Design one half of a crawler's idler wheel; two like halves clamp a toothed steel ring between them. The ring is 3 mm thick, centred on the wheel's middle plane, with an 82 mm bore across its lugs and four M4 bolts on a 94 mm circle. A steel band 40 mm wide runs on the wheel at 120 mm diameter and pulls with about 400 N, plus up to 280 N of the vehicle's weight. Each half holds a pressed-in flanged bush, 28 mm outside, 16 long, with a 1.5 mm flange. The arm's side plates stand 21 mm from the middle plane, and the flange needs 0.2 mm of play to them. Sand and seawater get everywhere, and a layer of sand on the tread over-tightens the band. Sixteen halves a year.

Sand under the band is the real enemy, so the tread isn't a plain cylinder. Two grooves, 4 mm wide and 2.5 deep, leave three narrow lands, 2 to 3 mm wide, that squeeze sand aside into the grooves.

Acetal suits the wet and is turned from rod; as both halves are alike, there is only one piece to program. Each has a spigot of 81.9 mm, 1.5 mm high, that centres half the toothed ring's thickness. The tread reaches 18 mm from the middle plane, 3 mm short of the side plate.

The boss is 40 mm across and ends at 19.3 mm: with the bush's 1.5 mm flange and 0.2 of play that makes 21. Between boss and rim the half is dished to a thin web with eight 20 mm holes, which save weight and let sand and water through. They lie between the bolts, with 6 mm of web left beside each bolt hole.

The part in build123d (millimetres):

```python
"""Idler wheel."""

import math
from build123d import *

SLIP = 0.05  # play all round the spigot, taken off its radius
LEAD = 0.5  # lead-in chamfer
WHEEL_D, WHEEL_W, WHEEL_WEB, RIM_BORE, WHEEL_BORE, WHEEL_BOSS_D = 120, 36, 10, 108, 28, 40
WEB_HOLES, WEB_HOLE_D, WEB_CIRCLE = 8, 20, 80
SAND_GROOVES, SAND_GROOVE_W, SAND_GROOVE_DEPTH = (7, 13.5), 4, 2.5  # both ways from the wheel's middle
WHEEL_SCREW_HOLE = 4.1
SPROCKET_T = 3
SPROCKET_SEAT = 82
SPROCKET_CIRCLE = 94
FLIPPER_GAP = 42
BUSH_FLANGE = 1.5
BUSH_PLAY = 0.2


def polar(radius, angle):
    return Vector(radius * math.cos(math.radians(angle)), radius * math.sin(math.radians(angle)))


def circle_of(diameter, count, start=0):
    return [Pos(polar(diameter / 2, start + 360 * k / count)) for k in range(count)]


def square_of(diameter):
    return circle_of(diameter, 4, 45)


def half_section(*corners):
    """Half section of a turned piece; a corner is (diameter, z) or (diameter, z, chamfer)."""
    points, outline = [Vector(d / 2, z) for d, z, *_ in corners], []
    for k, (point, (_, _, *edge)) in enumerate(zip(points, corners)):
        beside = (points[k - 1], points[(k + 1) % len(points)])
        outline += [point + (other - point).normalized() * edge[0] for other in beside] if any(edge) else [point]
    with BuildSketch(Plane.XZ) as section:
        Polygon(*outline, align=None)
    return section.sketch


IDLER_HUB_L = FLIPPER_GAP - 2 * (BUSH_FLANGE + BUSH_PLAY)
WHEEL_DISH = [(RIM_BORE, WHEEL_WEB / 2), (RIM_BORE, WHEEL_W / 2)]
IDLER_BOSS = [(WHEEL_BORE, IDLER_HUB_L / 2, LEAD), (WHEEL_BOSS_D, IDLER_HUB_L / 2)]
IDLER_SIDE = [*IDLER_BOSS, (WHEEL_BOSS_D, WHEEL_WEB / 2), *WHEEL_DISH]
WEB_PLACES, SPROCKET_BOLTS = circle_of(WEB_CIRCLE, WEB_HOLES, 180 / WEB_HOLES), square_of(SPROCKET_CIRCLE)


def wheel_section(side):
    """z = 0 is the wheel's middle, where a spigot centres the sprocket. side: the corners of the outer side, from the bore outward."""
    root, half, spigot = WHEEL_D - 2 * SAND_GROOVE_DEPTH, SAND_GROOVE_W / 2, SPROCKET_SEAT - 2 * SLIP
    grooves = [corner for z in SAND_GROOVES[::-1] for corner in ((WHEEL_D, z + half), (root, z + half), (root, z - half), (WHEEL_D, z - half))]
    return half_section(*side, (WHEEL_D, WHEEL_W / 2, LEAD), *grooves, (WHEEL_D, SPROCKET_T / 2, LEAD), (spigot, SPROCKET_T / 2), (spigot, 0, LEAD),
                        (WHEEL_BORE, 0, LEAD))


side = IDLER_SIDE

with BuildPart() as disc:
    revolve(wheel_section(side), Axis.Z)
    with Locations(WEB_PLACES):
        Hole(WEB_HOLE_D / 2)
    with Locations(SPROCKET_BOLTS):
        Hole(WHEEL_SCREW_HOLE / 2)

result = disc.part
```
